Design the fixed base of a small brushless drone motor whose rotor turns around the outside. Heights are from the arm's top face, on the motor axis.

- Arm: four M3 screws from below on a 16 mm circle, with a 6.5 mm hole in the middle through which the shaft's end screw is reached.
- Stator: 22 mm across, bore 11 mm, bonded on, from 6.5 to 13.5 mm. Its windings and their links reach down to 4.4 mm.
- Three leads, 1.8 mm each, leave the winding sideways and down to the arm.
- Two bearings, 4 × 9 × 4 mm, at 3.5 to 7.5 and 10.5 to 14.5 mm.
- The rotor's ring, 28.7 mm across, turns from 5.5 mm upward; its cover passes above 16 mm.

The rotor pulls up with 14 N through the lower bearing's inner ring. Torque peaks at 0.2 N m, at up to 30,000 rpm. Each craft has four, so 2,000 a year.

Both bearing seats and the stator's tube must share one axis, so the base is turned from 7075-T6 bar; the flange is milled afterwards. The strong alloy suits a tube wall of only 1 mm between bearings and stator.

A shoulder, 7.8 mm in bore and 3 mm high, stands between the bearings. The lower one pushes up against it, so the 14 N doesn't rely on the press fit, which is 0.01 mm. The tube is 10.96 mm across, leaving 0.04 mm for adhesive, and a 12.2 mm pedestal sets the stator's height.

The flange is 23 mm across and 3 mm thick, with four M3 threads right through. Screws may stand out 0.5 mm above it; 1.5 mm would touch the winding's links. Peak torque puts only 0.2 / (4 × 0.008) = 6.25 N on each screw. Four scallops between the threads save mass, and the leads leave through one of them.

The model, in OpenSCAD:

```openscad
// Motor base.

$fn = 96;

MOTOR_PCD = 16;
EDGE = 0.3;  // lead-in chamfer
STATOR_BORE = 11;
STATOR_Z = 6.5;
BEARING_D = 9;
BEARING_W = 4;
BEARING_Z = [3.5, 10.5];
TUBE_TOP = BEARING_Z[1] + BEARING_W;
BASE_D = 23;
BASE_T = 3;
PEDESTAL_D = 12.2;
SHOULDER_D = 7.8;
SCALLOP_R = 4.8;
SCALLOP_AT = 11.8;
BEARING_PRESS = 0.01;
GLUE_GAP = 0.04;
eps = 0.01;

seat = (BEARING_D - BEARING_PRESS) / 2;
tube = (STATOR_BORE - GLUE_GAP) / 2;
lower = BEARING_Z[0] + BEARING_W;

// A half section (radius, z) to revolve about z.
module section() {
    polygon([
        [seat + EDGE, 0],
        [BASE_D / 2, 0],
        [BASE_D / 2, BASE_T - 0.5],
        [BASE_D / 2 - 0.5, BASE_T],
        [PEDESTAL_D / 2, BASE_T],
        [PEDESTAL_D / 2, STATOR_Z],
        [tube, STATOR_Z],
        [tube, TUBE_TOP - EDGE],
        [tube - EDGE, TUBE_TOP],
        [seat + EDGE, TUBE_TOP],
        [seat, TUBE_TOP - EDGE],
        [seat, BEARING_Z[1]],
        [SHOULDER_D / 2, BEARING_Z[1]],
        [SHOULDER_D / 2, lower],
        [seat, lower],
        [seat, EDGE]
    ]);
}

module base() {
    difference() {
        rotate_extrude() section();

        translate([0, 0, -eps])
            linear_extrude(BASE_T + 2 * eps)
                for (k = [0:3]) {
                    // the leads leave through one of these
                    rotate(90 * k) translate([SCALLOP_AT, 0]) circle(SCALLOP_R);
                    rotate(45 + 90 * k) translate([MOTOR_PCD / 2, 0]) circle(1.5);  // M3
                }
    }
}

base();
```
